The nose of a camera aircraft has an elliptical opening in its curved upper skin, through which the camera's fixings are reached. The opening needs a frame beneath it that carries the hatch.

- Opening: 114 mm across, 128 mm along. Skin and hatch are both 1.4 mm thick and follow the same double curve; the hatch lies flush.
- Hatch screws: 2.2 × 9.5 mm tapping screws, square to the skin. From the opening's centre they lie 57 mm behind, and 18 mm ahead at 47 mm to each side.
- Bonded to the skin from inside, with a 0.2 mm glue line.
- At least 85 × 95 mm must stay clear for hands and tools.
- Suction on the hatch: about 10 N.
- 100 a year.

The frame must follow a double curve and hold three screws at three different angles. Sintering in PA12 gives both in one piece, and 100 a year would not repay a mould.

The ring is 1.5 mm thick and offset from the skin's inner face by the glue line. It reaches 7 mm outside the opening for bonding and 12 mm inside as a ledge for the hatch. That leaves 90 × 104 mm clear within the ledge.

A 1.5 mm ledge is too thin for a tapping screw. So each screw has a 6 mm boss that stands inward, square to the skin, with a 1.7 mm pilot hole right through. The two front bosses lean with the skin and reach nearly 2 mm past the ledge's edge, to about 82 mm apart; an oval of 85 × 95 mm still passes between them. After passing the hatch the 9.5 mm screw has about 8 mm left, and the boss takes most of it. Three screws share 10 N of suction, so their number serves to hold the thin hatch to its curve.

The model, in CadQuery:

```python
"""Hatch ring, in its place in the aircraft: x = 0 is the middle, y runs forward from the trailing edge, z up from the seam of the skins.
The opening's centre lies at y = 476."""

import math
import cadquery as cq

BOND = 0.2  # glue line
TAPPING_PILOT = 1.7

SKIN = 1.4
SEAM = 0.09  # half the glue line between the skins
ROOT_X = 426
ROOT_GAP = 0.25
TAIL_R, SPINE_L, SPINE_W, SPINE_FLARE = 41, 400, 64, 0.5  # the ridge that runs into the motor housing
BODY_LINES = [(0, 0, 568, 62, 52), (25, 0, 563, 61, 51), (50, 0, 547, 57, 47), (66, 5, 531, 53, 43), (83, 16, 508, 49, 38), (102, 26, 474, 44, 33),
              (118, 31, 440, 40, 29), (134, 34, 411, 37, 26), (156, 35, 384, 34, 22), (190, 35, 355, 30, 18), (233, 30, 328, 27, 15),
              (282, 22, 303, 24, 13), (353, 7, 268, 21.5, 10.5), (400, 1, 246, 20, 9.5), (ROOT_X, 0, 233, 19.5, 9)]
FOIL_POINTS, STATION_STEP = 30, (ROOT_X - ROOT_GAP) / 30
BODY_STATIONS = tuple(STATION_STEP * k for k in range(-30, 31))


def between(table, x):
    """The row at x, on a curve through the rows that never overshoots them."""
    k = min(max(sum(r[0] <= x for r in table) - 1, 0), len(table) - 2)
    h, columns = table[k + 1][0] - table[k][0], range(1, len(table[0]))
    t = (x - table[k][0]) / h

    def slope(j, i):
        rates = [(table[m + 1][i] - table[m][i]) / (table[m + 1][0] - table[m][0]) for m in (j - 1, j) if 0 <= m < len(table) - 1]
        return rates[0] * (j > 0) if len(rates) == 1 else 2 * rates[0] * rates[1] / sum(rates) if rates[0] * rates[1] > 0 else 0

    return [(1 + 2 * t) * (1 - t) ** 2 * table[k][i] + t * (1 - t) ** 2 * h * slope(k, i) + t * t * (3 - 2 * t) * table[k + 1][i] + t * t * (t - 1) * h * slope(k + 1, i) for i in columns]


def inner_point(x, u, side):
    """(y, z) on the inner face of the upper (side 1) or lower (-1) skin; u runs from the leading edge, 0, to the trailing edge, 1."""
    rear, front, high, deep = between(BODY_LINES, abs(x))
    s = u * u
    y = front + (rear - front) * s
    foil = 2.969 * u - 1.26 * s - 3.516 * s ** 2 + 2.843 * s ** 3 - 1.036 * s ** 4  # NACA four-digit thickness
    z = foil * (high * (1 - s * s / 4) if side > 0 else deep * (1 + s * s * min(1, abs(x) / ROOT_X + 0.4)))  # reflexed
    across = abs(x) / (SPINE_W + SPINE_FLARE * y)
    if across < 1 and y < SPINE_L:
        z += TAIL_R * (1 - y / SPINE_L) ** (1.25 if side > 0 else 2.5) * (1 - across ** 2.3) ** 2 * (1 - (1 - u) ** 12)
    return y, side * (z + SEAM)


def skin_point(x, u, side, out=0.0):
    """The same, set out from the inner face by out, within the section."""
    (y, z), (yu, zu), (y0, z0), (y1, z1) = (inner_point(x + dx, u + du, side) for dx, du in ((0, 0), (0, 1e-4), (-0.05, 0), (0.05, 0)))
    nx, ny, nz = (yu - y) * (z1 - z0) - (zu - z) * (y1 - y0), 0.1 * (zu - z), 0.1 * (y - yu)
    step = side * out * math.hypot(nx, ny, nz) / (ny * ny + nz * nz)
    return y + step * ny * (u < 1), z + step * nz * (u > 0)


def skin_z(x, y, side, out=0.0):
    """Height of the skin over a point of the plan."""
    low, high = 0.0, 1.0
    for _ in range(22):
        u = (low + high) / 2
        at, z = skin_point(x, u, side, out)
        low, high = (u, high) if at > y else (low, u)
    return z


def on_skin(x, y, side):
    """The plane that touches the outer face there, its z pointing out."""
    z = lambda dx, dy: skin_z(x + dx, y + dy, side, SKIN)
    normal = cq.Vector(z(-1, 0) - z(1, 0), z(0, -1) - z(0, 1), 2) * side
    return cq.Plane(origin=(x, y, z(0, 0)), normal=normal)


def foil_edge(x, side, out=0.0):
    steps = [k / FOIL_POINTS for k in range(FOIL_POINTS + 1)]
    return cq.Edge.makeSpline([cq.Vector(x, *skin_point(x, u, side, out)) for u in steps], parameters=steps)


def between_edges(a, b):
    """The outline between two curves that run the same way, closed by lines where their ends don't meet."""
    ends = [(a.endPoint(), b.endPoint()), (a.startPoint(), b.startPoint())]
    end, start = ([cq.Edge.makeLine(p, q)] if (p - q).Length > 1e-6 else [] for p, q in ends)
    return cq.Wire.assembleEdges([a, *end, b, *start])


def shell(side, at, inner=0.0, outer=SKIN):
    """A skin, uncut, lofted through the wing sections at the stations at."""
    return cq.Solid.makeLoft([between_edges(foil_edge(x, side, inner), foil_edge(x, side, outer)) for x in at])


HATCH_Y, HATCH_SIZE, HATCH_SCREWS = 476, (57, 64), [(0, 419), (47, 494), (-47, 494)]


def hatch_seats():
    return [on_skin(x, y, 1) for x, y in HATCH_SCREWS]


band = (
    cq.Workplane("XY", origin=(0, HATCH_Y, -100))
    .ellipse(HATCH_SIZE[0] + 7, HATCH_SIZE[1] + 7)
    .ellipse(HATCH_SIZE[0] - 12, HATCH_SIZE[1] - 12)
    .extrude(200)
)
ring = cq.Workplane(obj=shell(1, BODY_STATIONS, -BOND - 1.5, -BOND)).intersect(band)

seats = hatch_seats()
for p in seats:
    ring = ring.union(cq.Workplane(p).workplane(offset=-(SKIN + 1)).circle(6 / 2).extrude(-7))
for p in seats:
    ring = ring.cut(cq.Workplane(p).circle(TAPPING_PILOT / 2).extrude(-12))

result = ring
```
